Turning a knob by hand sets the cutting height of a lawn robot. This piece turns that rotation into lift.

- Datum: the turning axis and the chassis floor, z 0.
- Floor: a fixed peg, 11 mm across and 10 high, stands on the axis.
- Cover: a bore of 14.8 at z 62 narrowing to 14.3 at z 86, with a 2 mm O-ring in its top 2.5 mm. The boss's lower face is at z 62.
- Knob: sits between z 87.2 and 98, must not slip round, and is held by a 2.9 × 9.5 screw from above. A sprung ball in the cover clicks into notches under it and holds each of nine settings, 5 mm of height apart.
- Load: a sliding carrier rests on it with 12 N through a nose 4 mm thick with a round underside. The nose points at the axis and ends 16 mm from it. Its centre is at z 30 in mid travel.
- Clockwise from above, 300° must raise the nose by 40 mm, evenly.
- The carrier's cup begins 28 mm from the axis.
- Dry inside, never greased again. 30,000 a year.

Forty millimetres in 300° is a lead of 48 mm a turn. On a ramp of 20 mm mean radius that is a slope of 21°, which a hand turns easily: 12 × 48 / 2π = 92 N mm before friction.

Acetal slides on other plastics without grease and moulds to shape, so ramp and shaft are one piece. The ramp is an upright wall between radii 18 and 22, running through 326°, so the nose still has full support at both ends. It stands on a round flange that turns on the floor.

The shaft is 17 mm thick up to z 61.7. That shoulder stops 0.3 mm under the cover's boss and keeps the cam down. Above it a 14 mm journal runs in the bore, and a 20° taper at its top leads the O-ring on. The end is 10 mm round with a flat 4 mm from the axis, which drives the knob. A stepped hollow from below keeps the walls near 3.3 mm and fits over the peg.

The model, in FreeCAD:

```python
"""Height cam. A single-turn helical ramp on the knob's shaft; the carrier rides on it at +y. The chassis floor, z 0 in the brief, lies at z 128 here."""

import math
import FreeCAD as App
import Part
from FreeCAD import Vector

WALL = 3  # thickness of the flange
DRAFT = 1.5
RIB_DRAFT = 0.6
SMALL = (2.9, 2.3, 3.4, 6.5)
LIFT = 20
WELL_TOP = 128
KNOB_TURN = 150
CAM, CAM_LEAD = (18, 22), 2 * LIFT * 180 / KNOB_TURN  # inner and outer radius of the ramp; rise in a turn
CAM_SHAFT = [(17, 189.7), (14, 215.2), (10, 226)]  # diameter and top of each step
SEAL_LEAD_IN = (1.6, 20)  # length and angle of the taper that leads the O-ring onto the journal
CAM_FLAT, FOLLOWER, FOLLOWER_Z = 4, 4, 158  # the follower's thickness, and the height of its nose's centre


def lean(height, angle=DRAFT):
    return abs(height) * math.tan(math.radians(angle))


def stud(root, tip, d, angle=RIB_DRAFT):
    """A round boss or core pin on the z axis from height root to height tip, d across at the tip."""
    return Part.makeCone(d / 2 + lean(tip - root, angle), d / 2, abs(tip - root), Vector(0, 0, root), Vector(0, 0, tip - root))


def prism(points, way):
    """The outline through the points, drawn along way."""
    return Part.Face(Part.makePolygon(points + points[:1])).extrude(way)


def cam_tip():
    """The shaft's end, with the flat that drives it."""
    (_, foot), (d, top) = CAM_SHAFT[1:]
    flat = prism([Vector(CAM_FLAT + lean(top - foot, RIB_DRAFT), -d, foot), Vector(d, -d, foot), Vector(d, -d, top), Vector(CAM_FLAT, -d, top)], Vector(0, 2 * d, 0))
    return stud(foot, top, d).cut(flat)


inner, outer = CAM
sweep_angle, slope = 2 * KNOB_TURN + 26, CAM_LEAD / (2 * math.pi * (inner + 0.3))
start = FOLLOWER_Z - FOLLOWER / 2 * math.hypot(1, slope) - CAM_LEAD * sweep_angle / 720

# the ramp
low_z = start - CAM_LEAD - 8
profile = Part.makePolygon([
    Vector(inner - 1, 0, start),
    Vector(outer + 1, 0, start),
    Vector(outer + 1, 0, low_z),
    Vector(inner - 1, 0, low_z),
    Vector(inner - 1, 0, start),
])
helix = Part.makeHelix(CAM_LEAD, CAM_LEAD * sweep_angle / 360, outer)
helix.translate(Vector(0, 0, start))
ramp = Part.Wire(helix.Edges).makePipeShell([profile], True, True)

base = Vector(0, 0, WELL_TOP + 1)
ring = Part.makeCone(outer - 0.2, outer - 0.75, 53, base).cut(Part.makeCone(inner, inner + 0.55, 53, base))
ramp = ramp.common(ring)

x0, x1 = inner - 2, outer + 2
end = prism([
    Vector(x0, 0, WELL_TOP),
    Vector(x0, 1, WELL_TOP),
    Vector(x0, 1, WELL_TOP + 54),
    Vector(x0, -lean(54, 1), WELL_TOP + 54),
], Vector(x1 - x0, 0, 0))
end.rotate(Vector(0, 0, 0), Vector(0, 0, 1), sweep_angle)
ramp = ramp.cut(end)
ramp.rotate(Vector(0, 0, 0), Vector(0, 0, 1), 90 - sweep_angle / 2)

# the flange and the shaft
((low, a), (journal, b), (_, c)), (long, angle) = CAM_SHAFT, SEAL_LEAD_IN
cam = stud(WELL_TOP, WELL_TOP + WALL, 2 * outer + 0.8, DRAFT).multiFuse([
    ramp,
    stud(WELL_TOP + 1, a, low),
    stud(a, b - long, journal),
    stud(b - long, b, journal - 2 * lean(long, angle), angle),
    cam_tip(),
]).removeSplitter()

# the screw's hole from above and the core from below
for pin in (
    stud(c, c - 9.5, SMALL[1] - 0.1),
    stud(WELL_TOP, a - 3, low - 6.7),
    stud(a - 3, b - 2, journal - 6.5),
):
    cam = cam.cut(pin)

# a flat on the flange takes the gate
cam = cam.cut(Part.makeBox(2 * outer, 1, WALL + 2, Vector(-outer, -outer - 1, WELL_TOP - 1)))

result = cam.removeSplitter()
Part.show(result)
```
